The base closes the lower end of a turbomolecular pump, carries its motor, bearing and drag stators, and leads their gas to the outlet; 1,500 are needed a year. It stands on four glued feet, 3 mm thick. With heights from the floor, a housing of 138 mm bore ends at 66 mm, and its eight M5 screws, 78 mm from the axis, must clamp a stator stack whose lowest ring, a 122 mm drag stator, rests at 76 mm; a 96 mm stator stands at 40 mm, a 54 mm motor core at 52 mm, an M30 x 1 bearing holder at 20 mm and a 64 mm cover at 3 mm. Its sides take a KF 16 outlet, G 1/8 vent and purge ports, a feedthrough at 31 mm and a box on four M4 screws (56 mm apart, at 18 and 48 mm), while M8 bolts on 56 x 96 mm below must hold 1,500 N m if the rotor seizes.

Seats for the motor, bearing and stators must share one axis, so the base is a single block of 6061-T6, turned first and then milled and drilled. A 137.92 mm spigot centres the housing. Its groove, 2.3 mm deep, squeezes a 3 mm O-ring by 23%.

The outer face stops at 65.2 mm. That leaves a 0.8 mm seam open, so the M5 screws load the stator stack and not the seam. They enter from below and bear on a ledge at 45 mm.

A column with a 5 mm wall holds the motor core. Gas collects around it and falls through a 14 mm hole into the 15 mm outlet bore. All passages are straight drillings that cross.

Seizure puts 1,500 / (4 x 0.0556) = 6.7 kN on each M8 bolt, about 184 MPa over its 36.6 mm² of thread section. The threads are 14 mm deep. The sum holds only with the base flat on its mount. On its feet the bolts would cross a 3 mm gap and bend as well, under 6.7 x 3 / 2 = 10 N m each, which adds about 320 MPa of bending. The feet must therefore come off before the pump is bolted down.

CAD program (build123d, mm):

```python
"""Base."""

from math import cos, radians, sin
from build123d import *

FOOT = 3
LEDGE = 45
SEAM = 66
SEAM_GAP = 0.8  # stays open over the shortest stator stack, so that the housing screws clamp it
BODY_R, FLAT = 85, 75
BREAK, SEAM_BREAK = 0.3, 0.2  # chamfers on the edges that a hand meets
BORE_R = 69
SLIP = 0.04
BOLT_R, BOLT_SPREAD = 78, 6
BOLTS = [(BOLT_R * cos(radians(a + s)), BOLT_R * sin(radians(a + s))) for a in range(45, 360, 90) for s in (-BOLT_SPREAD, BOLT_SPREAD)]
ANCHORS = [(x, y) for x in (-28, 28) for y in (-48, 48)]  # M8 from below, for the torque of a rotor crash
COOLER_BOLTS, EARTH = [(x, z) for x in (-25, 25) for z in (26, 56)], (-25, 12)  # M5 for a fan or water block and M4 to earth, at the back
HUB_TOP = 95
WELL_R, WELL_Z, SUMP_R, SUMP_Z, SPIGOT_TOP = 61, 45, 48, 40, 76
HUB_WEB = 7
BEARING_Z = 21
DAMPER = 1.5
CLAMP_H = 6
CLAMP_TOP = BEARING_Z - DAMPER
HOLDER_D = 30
HOLDER_R = 20
HOLDER_Z = CLAMP_TOP - CLAMP_H
HOLDER_SEAT = 20
HOLDER_TOP = 31
COVER_R = 32
COVER_T = 4
CUP_R = 21
COVER_BOLT_R = 26.5
COLUMN_R, COLUMN_TOP = 32, HUB_TOP - HUB_WEB - 0.8
TROUGH_R, TROUGH_Z, GUARD_R, GUARD_TOP = 25, 33, 10, 47  # the guard keeps the motor leads off the shaft
MOTOR_Z = 52
CORE_R = 27
FRONT, SIDE, VENT_FACE, VENT_POCKET = -72.5, 65, -43, 16
OUTLET, VENT, PURGE = (7, 25), (52, 19), (-35.5, 28)
G18 = 9.73
KF_RECESS = 8.6
KF_DEEP = 2.5
PLINTH = [(-70.5, -51), (-44, FRONT), (36, FRONT), (SIDE, -43.5), (SIDE, 43.5), (30, 78.5)]
DRAIN = (OUTLET[0], -39.5)
LEAD_Z = 31
LEAD_BOLT = 13
SEAL_DEEP = 1.5
BASE_OUTSIDE = [(BODY_R, FOOT), (BODY_R, SEAM - SEAM_GAP), (BORE_R - SLIP, SEAM - SEAM_GAP), (BORE_R - SLIP, SPIGOT_TOP - 1), (BORE_R - 0.5, SPIGOT_TOP),
                (COLUMN_R, SPIGOT_TOP), (COLUMN_R, COLUMN_TOP)]
MOTOR_ROOM = [(CORE_R + 0.5, COLUMN_TOP), (CORE_R, COLUMN_TOP - 1.5), (CORE_R, MOTOR_Z), (TROUGH_R, MOTOR_Z), (TROUGH_R, GUARD_TOP), (8, GUARD_TOP)]
BEARING_ROOM = [(COVER_R + 0.2 + BREAK, FOOT), (COVER_R + 0.2, FOOT + BREAK),
                (COVER_R + 0.2, FOOT + COVER_T), (CUP_R + 0.5, FOOT + COVER_T), (CUP_R, FOOT + COVER_T + 1), (CUP_R, HOLDER_Z),
                (HOLDER_R, HOLDER_Z), (HOLDER_R, HOLDER_SEAT), (HOLDER_D / 2, HOLDER_SEAT), (HOLDER_D / 2, HOLDER_TOP + 0.5), (8, HOLDER_TOP + 0.5)]
SPIGOT_GROOVE, BASE_RELIEF = (BORE_R - 2.3, SEAM + 3, 4), (HOLDER_D / 2 + 0.2, HOLDER_TOP - 1.5, 2)
CLAW_TILT = 23
CLAW_BOLT = 23
CLAW_BOLTS = [(OUTLET[0] + r * cos(radians(CLAW_TILT)), OUTLET[1] + r * sin(radians(CLAW_TILT))) for r in (-CLAW_BOLT, CLAW_BOLT)]
BOX_BOLTS = [(y, z) for y in (-28, 28) for z in (18, 48)]
PORT_TAP = 15
BASED = (Align.CENTER, Align.CENTER, Align.MIN)
HUNG = (Align.CENTER, Align.CENTER, Align.MAX)


def outline(corners):
    """The face inside these corners."""
    with BuildSketch() as sketch:
        with BuildLine():
            Polyline([c[:2] for c in corners], close=True)
        make_face()
        for x, y, radius in (c for c in corners if len(c) == 3):
            fillet(sketch.vertices().sort_by_distance((x, y, 0))[0], radius)
    return sketch.face()


def section(outside, inside=0):
    """Half the section of a turned piece; inside is a profile or the radius of a plain bore."""
    if not isinstance(inside, list):
        inside = [(inside, outside[0][1]), (inside, outside[-1][1])]
    return Plane.XZ * outline([*outside, *inside[::-1]])


def groove(root, low, width, mouth):
    return section([(mouth, low), (mouth, low + width)], root)


def on_front(place, y=FRONT):
    """The plane of a port; its z points out of the base."""
    return Plane((place[0], y, place[1]), (1, 0, 0), (0, -1, 0))


def on_back(x, z):
    return Plane((x, FLAT, z), (-1, 0, 0), (0, 1, 0))


def on_left(y, z, x=-FLAT):
    return Plane((x, y, z), (0, -1, 0), (-1, 0, 0))


def plinth_recess():
    """The room under the ledge, with the chamfer of its edge."""
    with BuildPart() as ledge:
        with BuildSketch(Plane.XY.offset(LEDGE)):
            Circle(BODY_R)
            Rectangle(2 * FLAT, 2 * FLAT, mode=Mode.INTERSECT)
        extrude(amount=SEAM - LEDGE)
        rim = ledge.edges().group_by(Axis.Z)[0]
        chamfer(rim.filter_by_position(Axis.X, PLINTH[1][0], BODY_R).filter_by_position(Axis.Y, -BODY_R, SIDE), BREAK)
    with BuildPart() as part:
        extrude(outline([*PLINTH, (100, 100), (100, -100), (-100, -100)]), LEDGE + BREAK, dir=(0, 0, 1))
        add(ledge.part, mode=Mode.SUBTRACT)
    return part.part


with BuildPart() as part:
    revolve(section(BASE_OUTSIDE, [*BEARING_ROOM, *MOTOR_ROOM[::-1]]))
    revolve([groove(*SPIGOT_GROOVE, BORE_R), groove(*BASE_RELIEF, 10)], mode=Mode.SUBTRACT)
    # Trough of the motor leads, well of the drag stages
    revolve(section([(TROUGH_R, TROUGH_Z), (TROUGH_R, GUARD_TOP)], GUARD_R), mode=Mode.SUBTRACT)
    revolve(section([(SUMP_R, SUMP_Z), (SUMP_R, WELL_Z), (WELL_R, WELL_Z), (WELL_R, SPIGOT_TOP)], COLUMN_R), mode=Mode.SUBTRACT)
    # Flats
    with BuildSketch():
        with PolarLocations(FLAT, 4):
            Rectangle(BODY_R - FLAT + 1, BODY_R, align=(Align.MIN, Align.CENTER))
    extrude(amount=SEAM, mode=Mode.SUBTRACT)
    chamfer(part.faces().filter_by(Plane.XY).sort_by_distance((FLAT, 0, SEAM))[0].outer_wire().edges(), SEAM_BREAK)
    add(plinth_recess(), mode=Mode.SUBTRACT)
    chamfer(part.faces().sort_by(Axis.Z)[0].outer_wire().edges(), BREAK)
    with BuildSketch(on_front(VENT, VENT_FACE)):
        Circle(VENT_POCKET)
        Rectangle(2 * VENT_POCKET, VENT[1], align=(Align.CENTER, Align.MAX))
    extrude(amount=VENT_FACE - FRONT, mode=Mode.SUBTRACT)
    # Screws from below
    with Locations([Location((x, y, FOOT), (180, 0, 0)) for x, y in BOLTS]):
        CounterBoreHole(2.75, 5, LEDGE - FOOT, SEAM)
    with Locations((0, 0, FOOT + COVER_T)), PolarLocations(COVER_BOLT_R, 3):
        Cylinder(1.5, 8, align=BASED, mode=Mode.SUBTRACT)
        Cylinder(1.25, 10, align=BASED, mode=Mode.SUBTRACT)
    # Ports and passages, as steps of (diameter, depth)
    for planes, steps in [
        ([on_front(OUTLET)], [(2 * KF_RECESS, KF_DEEP), (15, DRAIN[1] - FRONT)]),
        ([Pos(*DRAIN, SUMP_Z)], [(14, SUMP_Z - OUTLET[1])]),
        ([on_front(at) for at in CLAW_BOLTS] + [on_back(*at) for at in COOLER_BOLTS], [(5, 11), (4.2, 14)]),
        ([on_front(PURGE)], [(14, SEAL_DEEP), (G18, PORT_TAP), (8.8, -FRONT)]),
        ([on_front(VENT, VENT_FACE)], [(14, SEAL_DEEP), (G18, PORT_TAP), (8.8, 3 - VENT_FACE)]),
        ([Pos(VENT[0], 0, WELL_Z)], [(6, WELL_Z - VENT[1])]),
        ([on_left(0, LEAD_Z)], [(18, SEAL_DEEP), (12, FLAT - 18)]),
        ([on_left(y, LEAD_Z) for y in (-LEAD_BOLT, LEAD_BOLT)], [(3, 7), (2.5, 9)]),
        ([on_left(*at) for at in BOX_BOLTS] + [on_back(*EARTH)], [(4, 9), (3.3, 11)]),
        ([Location((*at, FOOT), (180, 0, 0)) for at in ANCHORS], [(8, 14), (6.8, 17)]),
    ]:
        with Locations(planes):
            for d, depth in steps:
                Cylinder(d / 2, depth, align=HUNG, mode=Mode.SUBTRACT)

result = part.part
```
